- Needed: the inner lid of a stacked laboratory instrument. It takes the weight of the modules above from the ribs of a plastic top cover, which rest on it at z=185.
- Datum: x from the middle, y from the front, z from the bench, mm.
- Supports at z=183.8, with M3 threads: (155,70) (155,260) (-155,215) (-155,260) (±80,322). Plastic ledges also carry both side edges from x=±159.5 outward, as far as the side panels at x=±162.5, between which the lid lies.
- Rear wall: outer face y=430.2, upper edge z=182.6, M3 threads at x=±100, z=176.
- The cover's snaps, 14 wide, pass down at y=300 and 400, between x=±160.5 and ±162.5.
- A needle station rises to z=187 where x<99 and y<89.
- A moving arm passes below, up to z=181.1, or 183.1 if it overruns to its stop.
- Load: 250 N, spread over the ribs.
- Technicians lift it off by hand. 3,000 a year.

Between the ribs at 185 and the supports at 183.8 there is room for exactly 1.2 mm of sheet. Galvanised steel is the stiff choice for that, laser cut and bent once.

The rear edge folds down to z = 170, over the rear wall. The flange stiffens that edge and takes the two rear screws. In front the plate stops at y = 94 to clear the needle station, except for a tongue on the right that runs forward to y = 58 and reaches the support at (155, 70).

Notches 14.8 mm wide let the snaps through with 0.4 mm a side, so they also locate the cover. The screw holes are 3.4 mm. Every cut edge is broken by 0.2 mm, above and below, for the technicians' hands: with only the rear flange's outer edges broken, the front edge, the tongue and the sides could still cut them. The front cut runs on to x = -166, past the plate's side at x = -162.2. If it ended at x = -162.5, its 3 mm corner would leave a sharp point there, 1.7 mm forward of the edge.

The weak spot is sag. Only 2.7 mm separate the plate from the moving arm, and 0.7 mm if that overruns, so 250 N on cover and plate together must be tested.

The model, in CadQuery:

```python
"""Top plate."""

import cadquery as cq

WIDTH = 345
DEPTH = 435
HALF = WIDTH / 2
STEP = 10  # top cover and base step in by this much from the side panels
INNER = HALF - STEP
SHOULDER = 185
SNAP_W = 14
TOP_SNAPS = (42, 300, 400)
SHEET, EDGE_BREAK = 1.2, 0.2  # every cut edge is brushed off so far, above and below
CASE_REAR = 429
PLATE_Z = SHOULDER - SHEET
CASE_TABS = [(155, 70), (155, 260), (-155, 215), (-155, 260)]
BULKHEAD_TABS = [(-80, 322), (80, 322)]
REAR_SCREWS = [(-100, 176), (100, 176)]


def bent_top_plate():
    rear = CASE_REAR + 2 * SHEET  # outer face of the flange
    bend_z = SHOULDER - 2 * SHEET
    # carries the ribs and side walls of the top cover
    plate = (
        cq.Workplane("YZ", origin=(0.3 - INNER, 0, 0))
        .moveTo(58, SHOULDER)
        .lineTo(CASE_REAR, SHOULDER)
        .tangentArcPoint((rear, bend_z), relative=False)
        .lineTo(rear, 170)
        .lineTo(rear - SHEET, 170)
        .lineTo(rear - SHEET, bend_z)
        .tangentArcPoint((CASE_REAR, PLATE_Z), relative=False)
        .lineTo(58, PLATE_Z)
        .close()
        .extrude(2 * (INNER - 0.3))
    )
    sheet = cq.Workplane("XY", origin=(0, 0, PLATE_Z))
    # notches that locate its snaps
    notches = (
        sheet.pushPoints([(side * (INNER - 2), y) for side in (-1, 1) for y in TOP_SNAPS[1:]])
        .rect(4, SNAP_W + 2 * 0.4)
        .extrude(SHEET)
    )
    # clears the needle station; its left corners lie outside the plate, so that no point is left
    station = (
        sheet.moveTo((-166 + 110) / 2, (40 + 94) / 2)
        .rect(110 + 166, 94 - 40)
        .extrude(SHEET)
        .edges("|Z")
        .fillet(3)
    )
    tab_holes = sheet.pushPoints(CASE_TABS + BULKHEAD_TABS).circle(3.4 / 2).extrude(SHEET)
    screw_holes = (
        cq.Workplane("XZ", origin=(0, DEPTH, 0))
        .pushPoints(REAR_SCREWS)
        .circle(3.4 / 2)
        .extrude(DEPTH - CASE_REAR)
    )
    return plate.cut(notches).cut(station).cut(tab_holes).cut(screw_holes)


def beside_bend(edge):
    """True for all edges but those where the bend meets the flat sheet."""
    c = edge.Center()
    return not (c.y > CASE_REAR - 0.1 and c.z > SHOULDER - 2 * SHEET - 0.1)


piece = bent_top_plate()

# both faces of the plate and of its flange
skins = piece.faces("|Z").faces(">Z or >Z[-2]").add(piece.faces("|Y").faces(">Y or >Y[-2]"))

result = skins.edges().filter(beside_bend).chamfer(EDGE_BREAK)  # runs on round the ends of the bend
```
